Heavy castings are bolted to a welded steel frame whose top is a 5 mm deck plate. The deck is too thin to hold a thread and is not flat after welding. Each screw needs a solid landing on top of it.

- One M16 screw of class 12.9 enters from above. It reaches 14.5 mm below the casting's foot under the robot, and 17.5 mm under the table's stand.
- The robot's rocking adds up to 3.5 kN of pull per screw.
- All landings of one casting must end in one plane, 20 mm above the deck.
- The closest screw to a deck edge is 46.5 mm away.
- A 6.6 mm hole in the deck lies under the screw.
- 2,000 a year.

Flatness can only be had after welding, so the landing needs metal to lose. I cut it by plasma from 25 mm S235 plate, tap it, weld it down, and then face it with its fellows in one holding. Five millimetres come off and 20 remain.

That thickness holds the whole 17.5 mm of screw, a little over one diameter of thread, and the screw's tip stays clear of the deck. Under the robot only 14.5 mm of screw are in the thread, and about 12.5 mm of them bear fully. With 44 mm² of shear area per millimetre and 216 MPa for S235, that thread strips at about 119 kN, but the full torque of a 12.9 screw pulls about 139 kN. So the screws in all the landings must be tightened to 200 N m only, as for class 8.8. That still clamps with nearly 80 kN, far more than the 3.5 kN of rocking. The thread goes right through, so the tap has a free way out and chips don't collect.

The outline is a plain square of 82 mm. It spreads the clamping force under the casting's foot, and at the tightest deck edge it leaves 5.5 mm for the fillet weld. The plasma edge needs no machining, since the weld covers its foot and nothing fits against its sides.

The part in CadQuery (millimetres):

```python
"""Pad."""

import cadquery as cq

PAD_T = 20
PAD = 82
d = 16

result = (
    cq.Workplane("XY")
    .rect(PAD, PAD)
    .circle(d / 2)
    .extrude(PAD_T)
)
```
